A nylon clamp pad presses on painted doors with up to 1,270 N. Give it a soft face that grips, leaves no mark and can't peel off.

Datum: the pad's face, with y from the edge of the door. The pad runs from y = 0.5 to 45.5 and is 71 mm high, with its far side hollowed to a 30 mm radius about y = 60.3. Its skin is 3.4 mm thick. Behind the skin are open cells, with at least 5 mm of free width round y = 8 at 14 and 28 mm above and below the middle, and round y = 36.5 at 28 mm.

A screw head, 8 mm across, stands 0.1 mm proud of the pad at y = 17, mid-height, and must never touch the door. The door slides in from the open side with about 3 mm between it and the bare pad. 30,000 a year.

A TPE grade that bonds to nylon is moulded straight onto the finished pad. The bond isn't trusted alone: six 3 mm pegs run through the skin and end in 5 mm heads at the open cells, like rivets. One of them is also the gate, so the face has no gate mark.

The rubber is 1.8 mm thick, 0.8 of it in a pocket whose step guards the edge against peeling. The other 1 mm stands proud, which leaves the screw head 0.9 mm below the face and 2 mm for the door to slide in. An 11 mm hole clears the head.

The outline follows the pad with a border of at least 2.5 mm of nylon. A 0.8 mm bevel all round lets the door's corner ride up instead of catching. Four shallow grooves, 0.4 mm deep, make a tread.

CAD program (OpenSCAD, mm):

```openscad
// Pad facing. Two treaded patches, parted from the side at the door's edge as far as the screw.
//
// The brief's y runs along x here, and y runs up from mid-height. The bare pad's face lies at z = 0, with the door below it.

$fn = 96;
SAW_FN = 360;
eps = 0.01;

BACKSET_SHORT = 60.3;
WALL = 2.5;
ROOT_R = 1;
SHORT_WALL = 45.5;
SAW_CLEAR_R = 30;  // the hollow in the pad's far side, which clears a hole saw
SPINDLE_Y = 17;
PAD_H = 71;
PAD_SKIN = 3.4;
FACING_BORDER = 2.5;
FACING_START = 4.5;
FACING_SPLIT = 6;
FACING_T = 1.8;
FACING_SUNK = 0.8;
FACING_HOLE_D = 11;
FACING_LEAD = 0.8;
PEG_D = 3;  // headed pegs rivet the rubber through the pad
PEG_HEAD_D = 5;
PEG_HEAD_H = 1.2;
DIMPLE_Y = 9;
DIMPLE_Z = 14;
DIMPLE_D = 3;
PEGS = [for (p = [[8, DIMPLE_Z], [8, 28], [36.5, 28]], side = [1, -1]) [p[0], side * p[1]]];
TREAD_Z = [28.5, 31];
TREAD_W = 1.2;
TREAD_L = 34;
TREAD_DEPTH = 0.4;

// Outline of the pad, hollowed to clear the hole saw, less the border
end = SHORT_WALL - FACING_BORDER;
top = PAD_H / 2 - FACING_BORDER;
saw_r = SAW_CLEAR_R + FACING_BORDER;
split = FACING_SPLIT / 2;
hole_r = FACING_HOLE_D / 2;
face = FACING_SUNK - FACING_T;

// Centres of the corner rounds
left_x = FACING_START + ROOT_R;
right_x = end - ROOT_R;
top_y = top - ROOT_R;
split_y = split + ROOT_R;

// Rounds where the split meets the hole, and where the hollow meets the end
hole_a = asin(split_y / (hole_r + ROOT_R));
hole_x = SPINDLE_Y - (hole_r + ROOT_R) * cos(hole_a);
saw_a = acos((BACKSET_SHORT - right_x) / (saw_r + ROOT_R));
horn_y = (saw_r + ROOT_R) * sin(saw_a);

// Points from angle a to angle b; skip leaves out the ends, which the neighbours hold
function arc(c, r, a, b, skip = 0, fn = $fn) =
    let (n = ceil(fn * abs(b - a) / 360))
    [for (i = [skip : n - skip]) let (t = a + (b - a) * i / n) c + r * [cos(t), sin(t)]];

// Counter-clockwise outline, drawn in by inset
function outline(inset = 0) =
    let (r = ROOT_R - inset)
    concat(
        arc([left_x, split_y], r, 180, 270),
        arc([hole_x, split_y], r, -90, -hole_a),
        arc([SPINDLE_Y, 0], hole_r + inset, 180 - hole_a, hole_a - 180, skip = 1),
        arc([hole_x, -split_y], r, hole_a, 90),
        arc([left_x, -split_y], r, 90, 180),
        arc([left_x, -top_y], r, 180, 270),
        arc([right_x, -top_y], r, 270, 360),
        arc([right_x, -horn_y], r, 0, saw_a),
        arc([BACKSET_SHORT, 0], saw_r + inset, 180 + saw_a, 180 - saw_a, skip = 1, fn = SAW_FN),
        arc([right_x, horn_y], r, -saw_a, 0),
        arc([right_x, top_y], r, 0, 90),
        arc([left_x, top_y], r, 90, 180)
    );

module facing() {
    // The door's corner rides up a bevel
    rings = [
        [face, outline(FACING_LEAD)],
        [face + FACING_LEAD, outline()],
        [face + FACING_T, outline()]
    ];
    n = len(rings[0][1]);
    last = len(rings) - 1;
    polyhedron(
        points = [for (ring = rings, p = ring[1]) [p[0], p[1], ring[0]]],
        faces = concat(
            [[for (i = [0 : n - 1]) i]],
            [[for (i = [n - 1 : -1 : 0]) last * n + i]],
            [for (k = [0 : last - 1], i = [0 : n - 1])
                [k * n + i, (k + 1) * n + i, (k + 1) * n + (i + 1) % n]],
            [for (k = [0 : last - 1], i = [0 : n - 1])
                [k * n + i, (k + 1) * n + (i + 1) % n, k * n + (i + 1) % n]]
        ),
        convexity = 6
    );
}

module pegs() {
    for (p = PEGS)
        translate(p) {
            cylinder(d = PEG_D, h = PAD_SKIN);
            translate([0, 0, PAD_SKIN - PEG_HEAD_H])
                cylinder(d = PEG_HEAD_D, h = PEG_HEAD_H);
        }
}

module treads() {
    for (z = TREAD_Z, side = [1, -1])
        translate([FACING_START + WALL + TREAD_L / 2, side * z, face - eps])
            linear_extrude(TREAD_DEPTH + eps)
                hull()
                    for (s = [1, -1])
                        translate([s * (TREAD_L - TREAD_W) / 2, 0])
                            circle(d = TREAD_W);
}

module dimples() {
    for (side = [1, -1])
        translate([DIMPLE_Y, side * DIMPLE_Z, face - eps])
            cylinder(d = DIMPLE_D, h = TREAD_DEPTH + eps);
}

difference() {
    union() {
        facing();
        pegs();
    }
    treads();
    dimples();
}
```
